Three inductive switches on the side of a track tell the drive where the carriage is. They need a metal target on the carriage.

The carriage's side and the fixed bed's side lie in one upright plane; take distances outward from it and heights from the bed's underside. The switches face up at height 36 and occupy 4 to 14 mm outward. Their range is 4 mm, and the gap should be about half of that. The carriage has two M4 threads in its side at height 76, 24 mm apart.

The carriage passes at up to 1 m/s. After an end switch trips, the carriage can run on for another 28 mm before it hits its hard stop, and the switch must stay tripped all that way. Chips and dust fall here. 300 a year.

The target has to hang from height 76 and then lie flat over the switches. That is one sheet with one bend: 1.5 mm DC01, laser cut, bent and zinc plated. Steel also gives an inductive switch its full range.

The foot's underside is at height 38, a 2 mm gap to the switches. It reaches 16 mm outward and so covers the whole switch, with 2 mm over.

Length matters most. A flag shorter than 28 mm would run past the end switch before the hard stop, and the drive would see the limit clear again. At 40 mm it still covers the spot where the switch senses, with 12 mm to spare.

The upright leg runs up to height 84 and has two 4.5 mm holes for the M4 screws. The inside bend radius equals the sheet's thickness.

The model, in FreeCAD:

```python
"""Flag. y is the height above the bed's underside, z the distance outward from the carriage's side; x runs along the track from the flag's middle."""

import math
import FreeCAD as App
import Part
from FreeCAD import Vector

BASE_H = 36
SENSOR_GAP = 2
FLAG_L, FLAG_T, FLAG_FOOT, FLAG_TOP, FLAG_HOLES = 40, 1.5, 16, 84, [(-12, 76), (12, 76)]
FLAG_Z = BASE_H + SENSOR_GAP
CLEAR = {3: 3.4, 4: 4.5, 5: 5.5, 6: 6.6, 8: 9}


def angle_section(y, z, leg_y, leg_z, t, r):
    """A sheet with one square bend, in the YZ plane: the outer corner, and where each leg ends."""
    side_y, side_z = math.copysign(1, leg_y - y), math.copysign(1, leg_z - z)
    inner_y, inner_z = y + side_y * t, z + side_z * t
    # both bend radii share one centre
    centre_y, centre_z = inner_y + side_y * r, inner_z + side_z * r

    def bend(radius):
        d = radius * math.sqrt(0.5)
        return Part.Arc(
            Vector(0, centre_y - side_y * radius, centre_z),
            Vector(0, centre_y - side_y * d, centre_z - side_z * d),
            Vector(0, centre_y, centre_z - side_z * radius),
        ).toShape()

    outer_leg = Part.makePolygon([
        Vector(0, centre_y, z),
        Vector(0, leg_y, z),
        Vector(0, leg_y, inner_z),
        Vector(0, centre_y, inner_z),
    ])
    foot = Part.makePolygon([
        Vector(0, inner_y, centre_z),
        Vector(0, inner_y, leg_z),
        Vector(0, y, leg_z),
        Vector(0, y, centre_z),
    ])
    return Part.Face(Part.Wire([bend(r + t)] + outer_leg.Edges + [bend(r)] + foot.Edges))


section = angle_section(FLAG_Z, 0, FLAG_TOP, FLAG_FOOT, FLAG_T, FLAG_T)
flag = section.translated(Vector(-FLAG_L / 2, 0, 0)).extrude(Vector(FLAG_L, 0, 0))
for x, y in FLAG_HOLES:
    flag = flag.cut(Part.makeCylinder(CLEAR[4] / 2, FLAG_T + 2, Vector(x, y, -1)))

result = flag
Part.show(result)
```
